The user turns a tomato strainer with this part. Its grip should run parallel to the shaft, 120 mm off the shaft's axis, and take 40 N at its middle.

At the shaft there is a hexagon socket, 8.1 mm across flats and 20 mm deep; its last 1 mm is round, 8.3 mm across. From its floor, a 9.6 mm recess runs from 1 to 3.5 mm. A bought snap ring, 8.9 mm across and of 0.8 mm wire, rides on the crank and opens there; a firm pull takes the crank out. A hopper rim reaches 38.5 mm out from the socket's floor, so keep the hand clear of it.

The grip is 80 mm long and spins. Its bore is 8.1 mm at the near end and narrows to 7.3 mm at 43.5 mm. There a 5 mm web has a 6.1 mm hole. An M4 washer behind the web keeps it on. We must bend before machining. 20,000 a year, kitchen use.

Bright hexagon steel bar, 8 mm across flats, fits the socket as it comes, so the drive end needs hardly any machining. The bar is bent twice at a 16 mm radius, then both ends are turned and the crank is zinc plated.

The nose is rounded to 7.8 mm, with a groove 6.5 mm across and 1 mm wide for the snap ring. At the other end a journal tapers from 7.8 to 7.0 mm over 44 mm, to suit the grip's bore. A 5.8 mm pin, 6 mm long, carries the web with 1 mm of end play. The last 4 mm spigot is peened over the washer.

The arm leans outward by 8 degrees, and the grip starts about 46 mm beyond the hopper's rim. At the socket's mouth, 105 mm from the middle of the grip, 40 N gives 4.2 N·m of bending (79 MPa) and 4.8 N·m of torsion (50 MPa). Together that is about 117 MPa, well under the steel's yield.

The model, in FreeCAD:

```python
"""Crank."""

import FreeCAD as App
import Part
from FreeCAD import Vector
from math import cos, radians, sin, tan

MOULD_DRAFT = 0.5
CHAMFER = 0.8
HEX = 8
HEX_PLAY = 0.1
CLIP_X, CLIP_GROOVE_D, CLIP_GROOVE_W = 2, 6.5, 1  # the snap ring's groove in the crank
CRANK_R, CRANK_REACH, CRANK_LEAN, CRANK_BEND_R, CRANK_HEX_L = 120, 49, 8, 16, 18
JOURNAL_D, JOURNAL_L, PIN_D, PIN_L = 7.8, 44, 5.8, 6  # the journal tapers with the grip's bore
SPIGOT_D, PEEN_D, PEEN_H = 4, 6.5, 1.2  # peened end of the crank
WASHER_T = 0.8


def slope(angle):
    return tan(radians(angle))


JOURNAL_X = CRANK_REACH + CRANK_R * slope(CRANK_LEAN) + CRANK_HEX_L
JOURNAL_END_D = JOURNAL_D - 2 * JOURNAL_L * slope(MOULD_DRAFT)


def peened_end(length):
    """A spigot along z, with the head that is peened on it."""
    spigot = Part.makeCylinder(SPIGOT_D / 2, length)
    head = Part.makeCylinder(PEEN_D / 2, PEEN_H, Vector(0, 0, length))
    rim = [e for e in head.Edges if e.BoundBox.ZMin > length + PEEN_H / 2]
    return spigot.fuse(head.makeFillet(1, rim))


def crank_path():
    """The crank's bar; the grip is meant to run parallel to the shaft."""
    bend = CRANK_BEND_R * slope((90 - CRANK_LEAN) / 2)  # from a corner to the ends of its arc
    dx, dz = bend * sin(radians(CRANK_LEAN)), bend * cos(radians(CRANK_LEAN))
    corner_x = JOURNAL_X - CRANK_HEX_L

    def arc_middle(corner, center):
        return center + (corner - center).normalize() * CRANK_BEND_R

    p1 = Vector(0, 0, 0)
    p2 = Vector(CRANK_REACH - bend, 0, 0)
    p3 = Vector(CRANK_REACH + dx, 0, -dz)
    p4 = Vector(corner_x - dx, 0, -CRANK_R + dz)
    p5 = Vector(corner_x + bend, 0, -CRANK_R)
    p6 = Vector(JOURNAL_X, 0, -CRANK_R)
    m1 = arc_middle(Vector(CRANK_REACH, 0, 0), p2 - Vector(0, 0, CRANK_BEND_R))
    m2 = arc_middle(Vector(corner_x, 0, -CRANK_R), p5 + Vector(0, 0, CRANK_BEND_R))
    return Part.Wire([
        Part.LineSegment(p1, p2).toShape(),
        Part.Arc(p2, m1, p3).toShape(),
        Part.LineSegment(p3, p4).toShape(),
        Part.Arc(p4, m2, p5).toShape(),
        Part.LineSegment(p5, p6).toShape(),
    ])


hex_r = HEX / cos(radians(30)) / 2
corners = [
    Vector(0, hex_r * cos(radians(a)), hex_r * sin(radians(a))) for a in range(0, 360, 60)
]
hexagon = Part.makePolygon(corners + corners[:1])
bar = crank_path().makePipeShell([hexagon], True, False)

journal = Part.makeCone(
    JOURNAL_D / 2,
    JOURNAL_END_D / 2,
    JOURNAL_L,
    Vector(JOURNAL_X, 0, -CRANK_R),
    Vector(1, 0, 0),
)
pin = Part.makeCylinder(
    PIN_D / 2, JOURNAL_L + PIN_L, Vector(JOURNAL_X, 0, -CRANK_R), Vector(1, 0, 0)
)
end = (
    peened_end(WASHER_T)
    .rotated(Vector(0, 0, 0), Vector(0, 1, 0), 90)
    .translated(Vector(JOURNAL_X + JOURNAL_L + PIN_L, 0, -CRANK_R))
)

# round nose and groove for the snap ring
nose, root, back = HEX / 2 - HEX_PLAY, CLIP_GROOVE_D / 2, CLIP_X + CLIP_GROOVE_W
profile = [
    Vector(0, nose - CHAMFER, 0),
    Vector(CHAMFER, nose, 0),
    Vector(CLIP_X, nose, 0),
    Vector(CLIP_X, root, 0),
    Vector(back, root, 0),
    Vector(back, HEX, 0),
    Vector(0, HEX, 0),
]
nose_cut = Part.Face(Part.makePolygon(profile + profile[:1])).revolve(
    Vector(0, 0, 0), Vector(1, 0, 0), 360
)

result = bar.fuse(journal).fuse(pin).fuse(end).cut(nose_cut).removeSplitter()
Part.show(result)
```
